At the far end of a panelboard's two live bus bars, this insulator carries the bars and takes the screws that hold them down. The datum is the top plane of two earthed rails, midway between those screws. The bars are 35 x 6 mm, centred on x = ±54, with undersides at z = 2.5; they end at y = 10. Their thread-forming screws, 4.83 mm, stand at y = 0 and reach down to z = -11.2. The rails have inner edges at x = ±86 and tapped 10-32 holes at (±105, 26.8). Earthed brackets stand on them from y = -3.2 to 16.8, outward of x = ±93.5. A neighbouring moulding ends at y = -11.3, and the earthed cabinet floor is at z = -27.5. A short circuit pushes each bar outward with about 11 N here. The panel works indoors at 240 V; 4,000 bases are needed a year.

The brackets stand on the rails just where the bars need support, so the base can't be screwed to the rails there. Its floor stays within x = ±85 beside them, and spreads into two wings only from y = 18.8, 2 mm past the brackets. One screw through each wing holds it.

It is moulded in glass-filled, flame-retardant PBT, since it touches live metal. The 2.5 mm floor sets the bars' height directly. A ribbed skirt, 8 mm deep, drops between the rails, and a 13 mm rib on top runs from wing to wing, stiffening the floor over the 210 mm between its screws.

The bar screws are live. Each gets a 10 mm boss, cored 4.1 mm for a formed thread and closed below. The core ends at z = -12.5, 1.3 mm under the screw's tip, with 2.5 mm of plastic beneath.

CAD program (CadQuery, mm):

```python
"""End base. The origin is midway between the bar screws, on the top plane of the rails."""

import cadquery as cq

SIDES = (-1, 1)
NO_10_CLEAR = 5.4
NO_10_PILOT = 4.1
PITCH, ROWS, ROWS_Y = 19.05, 21, 21
ROWS_L = ROWS * PITCH
RAIL_SCREW_X = 105
WALL, DRAFT, BASE_W, BASE_R = 2.5, 0.6, 228, 3
WEB_T = 1.8  # ribs
SKIRT_X, SKIRT_H, SKIRT_IN = 84, 8, 1  # the skirts drop between the rails
POCKET_R, ROOT_R = 1, 0.6
BOSS_D = 10
BOSS_DROP = 15
BUS_X = 54
SUPPORT_L = 22
SUPPORT_GAP = 0.2
SUPPORT_Y = ROWS_Y + ROWS_L / 2 + SUPPORT_GAP + SUPPORT_L / 2
END_BASE_SCREW_Y = 259
END_BASE_RIB_H = 13
WING_EDGE = 8


def block(xs, ys, z, high, draft=0):
    """A wall, pad or pocket between two x and two y, which rises from z with draft."""
    plan = cq.Workplane("XY", origin=(sum(xs) / 2, sum(ys) / 2, z)).rect(xs[1] - xs[0], ys[1] - ys[0])
    return plan.extrude(high, taper=draft)


def cells(lines):
    """The spans between ribs on these lines; the first and the last line are outer faces."""
    faces = [lines[0] + WEB_T / 2, *lines[1:-1], lines[-1] - WEB_T / 2]
    return [(a + WEB_T / 2, b - WEB_T / 2) for a, b in zip(faces, faces[1:])]


def span(size, middle=0):
    return middle - size / 2, middle + size / 2


def pegs(places, d, z, high, draft=DRAFT):
    """Drafted bosses or cored holes, which rise from these places (or hang, if high is negative)."""
    return cq.Workplane("XY", origin=(0, 0, z)).pushPoints(places).circle(d / 2).extrude(high, taper=draft)


wing = END_BASE_SCREW_Y - SUPPORT_Y
xs = (-SKIRT_X, -BUS_X, 0, BUS_X, SKIRT_X)
ys = (SKIRT_IN - SUPPORT_L / 2, 0, wing - WING_EDGE, wing + WING_EDGE - SKIRT_IN)

base = (
    block(span(2 * (SKIRT_X + SKIRT_IN)), (-SUPPORT_L / 2, wing), 0, WALL)
    .union(block(span(BASE_W), span(2 * WING_EDGE, wing), 0, WALL))
    .edges("|Z")
    .fillet(BASE_R)
)

# A skirt under the floor, with a grid of ribs
skirt_plan = cq.Sketch().rect(xs[-1] - xs[0], ys[-1] - ys[0]).vertices().fillet(BASE_R)
skirt = (
    cq.Workplane("XY", origin=(0, (ys[0] + ys[-1]) / 2, 0))
    .placeSketch(skirt_plan)
    .extrude(-SKIRT_H, taper=DRAFT)
)
skirt_root = cq.selectors.BoxSelector(
    (xs[0] - SKIRT_IN / 2, ys[0] - SKIRT_IN / 2, -0.1),
    (xs[-1] + SKIRT_IN / 2, ys[-1] + SKIRT_IN / 2, 0.1),
    boundingbox=True,
)
base = base.union(skirt).edges(skirt_root).fillet(ROOT_R)
for across in cells(xs):
    for along in cells(ys):
        pocket = block(across, along, -SKIRT_H, SKIRT_H, DRAFT).edges("not <Z").fillet(POCKET_R)
        base = base.cut(pocket)

rib_x, rib_y = span(2 * RAIL_SCREW_X - 2 * WING_EDGE), span(WEB_T, wing)
rib_root = cq.selectors.BoxSelector(
    (rib_x[0] - 0.5, rib_y[0] - 0.5, WALL - 0.1),
    (rib_x[1] + 0.5, rib_y[1] + 0.5, WALL + 0.1),
    boundingbox=True,
)
base = base.union(block(rib_x, rib_y, WALL, END_BASE_RIB_H, DRAFT)).edges(rib_root).fillet(ROOT_R)

# Blind bosses under the moulded floor, which keep the tips of live screws covered
bosses = [(side * BUS_X, 0) for side in SIDES]
base = base.union(pegs(bosses, BOSS_D, 0, -BOSS_DROP))
base = base.cut(pegs(bosses, NO_10_PILOT, WALL, -BOSS_DROP))

base = base.cut(pegs([(side * RAIL_SCREW_X, wing) for side in SIDES], NO_10_CLEAR, WALL, -WALL, draft=0))

result = base
```
